A robot's folded sheet cover has a flat top and, from 107 mm off the centreline, a 2 mm thick shoulder that falls outward at 30 degrees; between the wheels the shoulder is cut out in an arch, and this part closes that opening from inside against rain and fingers, 150 a year. In plan, with x toward the tail from midway between the axles and y out from the centreline, the arch's corners are (-150, 181), (40, 141), (104, 141) and (188, 170), and the shoulder has 4.5 mm holes for M4 screws at (-132, 166), (-44, 149), (38, 132), (108, 132) and (174, 156). Below it lies the lid of a side box, 59 mm under the cover's top at the front of the arch and 53 mm at its tail, which must come off without touching this part; people will also lift the cover by its edge.

The opening lies in one plane, so a flat plate behind the shoulder closes it. I use 2 mm 5052, laser-cut, with a single fold.

The plate reaches 20 mm farther in than the top of the arch, which gives the screws metal on both sides and lets rain run down over the joint. Each M4 screw finds a clinch nut pressed into the plate through a 5.4 mm hole, so nobody has to hold a nut inside the cover.

The lower edge is free over 338 mm and would bend in a hand. I fold a 12 mm lip straight down along it, a 60 degree bend, which stiffens the edge and hides the gap above the side box. The lip stops a little over 2 mm short of the box's lid at both ends. The holes for the nuts are masked before powder coating. Hands will hold the lip by its laser-cut edge, which could cut them if it were left square, so I have the plate's outline brushed to a 0.3 mm break on both faces, while the blank is still flat and before it is coated. The program draws these edges square and carries the break as a note. The nut holes stay square, because the clinch nuts grip by the metal at their rims.

The part in CadQuery (millimetres):

```python
"""Right arch plate."""

import math
import cadquery as cq


def sin(angle):
    return math.sin(math.radians(angle))


def cos(angle):
    return math.cos(math.radians(angle))


def tan(angle):
    return math.tan(math.radians(angle))


SHEET, BEND_R = 2, 2
CLINCH = {4: (5.4, 7.9, 2), 6: (8.7, 11, 4), 8: (10.5, 12.7, 5.5)}  # clinch nuts: hole, body, height
TOP_HALF = 107
SHOULDER = 30
EDGE_FRONT = (-449, 190)
EDGE_REAR = (410, 163)
FENDER_END = -150
ARCH = [(40, 141), (104, 141)]
ARCH_END, ARCH_LAP, ARCH_LIP = 188, 18, 16
ARCH_SCREWS = [(-132, 166), (-44, 149), (38, 132), (108, 132), (174, 156)]
Z = cq.Vector(0, 0, 1)


def panel(points, normal):
    """Flat sheet from the corners of its outer face."""
    return cq.Workplane(obj=cq.Solid.extrudeLinear(cq.Wire.makePolygon(points, close=True), [], normal * -SHEET))


def shoulder(x, y, lift=0):
    """The point over (x, y) on a face that lies lift above the cover's shoulder."""
    return cq.Vector(x, y, lift / cos(SHOULDER) - (abs(y) - TOP_HALF) * tan(SHOULDER))


def edge(x, drop=0, lift=0):
    """A point on the shoulder's lower edge, which runs in toward the tail, or below it."""
    y = EDGE_FRONT[1] + (x - EDGE_FRONT[0]) * (EDGE_REAR[1] - EDGE_FRONT[1]) / (EDGE_REAR[0] - EDGE_FRONT[0])
    return shoulder(x, y, lift) - Z * drop


start, end = FENDER_END + 4, ARCH_END + 4
plate = [edge(start, lift=-SHEET), edge(end, lift=-SHEET), shoulder(end, ARCH[1][1] + 8, -SHEET), shoulder(ARCH[1][0] + 8, ARCH[1][1] - ARCH_LAP - 2, -SHEET),
         shoulder(ARCH[0][0] - 8, ARCH[0][1] - ARCH_LAP - 2, -SHEET), shoulder(start, ARCH_SCREWS[0][1] - 10, -SHEET)]

# the plate and its lip both stop short of their shared edge, to leave room for the bend
way = (plate[1] - plate[0]).normalized()
top = cq.Vector(0, sin(SHOULDER), cos(SHOULDER))
side = Z.cross(way).normalized()
angle = math.degrees(top.getAngle(side))
inset = (BEND_R + SHEET) * tan(angle / 2)
uphill = cq.Vector(0, -cos(SHOULDER), sin(SHOULDER))
back = uphill * (inset / uphill.dot(way.cross(top)))
down = Z * (-inset / Z.dot(way.cross(side)))
if down.z > 0:
    down = down * -1

# side faces outward, away from the plate
if side.y < 0:
    side = side * -1

arch = panel([plate[0] + back, plate[1] + back] + plate[2:], top)
lip = panel([plate[0] + down, plate[1] + down, edge(end, ARCH_LIP - 4, lift=-SHEET), edge(start, ARCH_LIP - 4, lift=-SHEET)], side)

# the bend's ends are square to the edge
length = (plate[1] + down - plate[0] - back).dot(way)
bend = (
    cq.Workplane(cq.Plane(origin=plate[0] + back, xDir=way, normal=way.cross(top)))
    .rect(length, -SHEET, centered=False)
    .revolve(angle, (0, -BEND_R - SHEET), (-1, -BEND_R - SHEET))
)

# drawn square; the outline is brushed to a 0.3 mm break before coating, the nut holes are not
arch = arch.union(bend, tol=1e-4).union(lip, tol=1e-4)
arch = (
    arch.copyWorkplane(cq.Workplane(cq.Plane(origin=(0, TOP_HALF, 0), xDir=(1, 0, 0), normal=top)))
    .pushPoints([(x, (y - TOP_HALF) / cos(SHOULDER)) for x, y in ARCH_SCREWS])
    .hole(CLINCH[4][0], 3 * SHEET)
)

result = arch
```
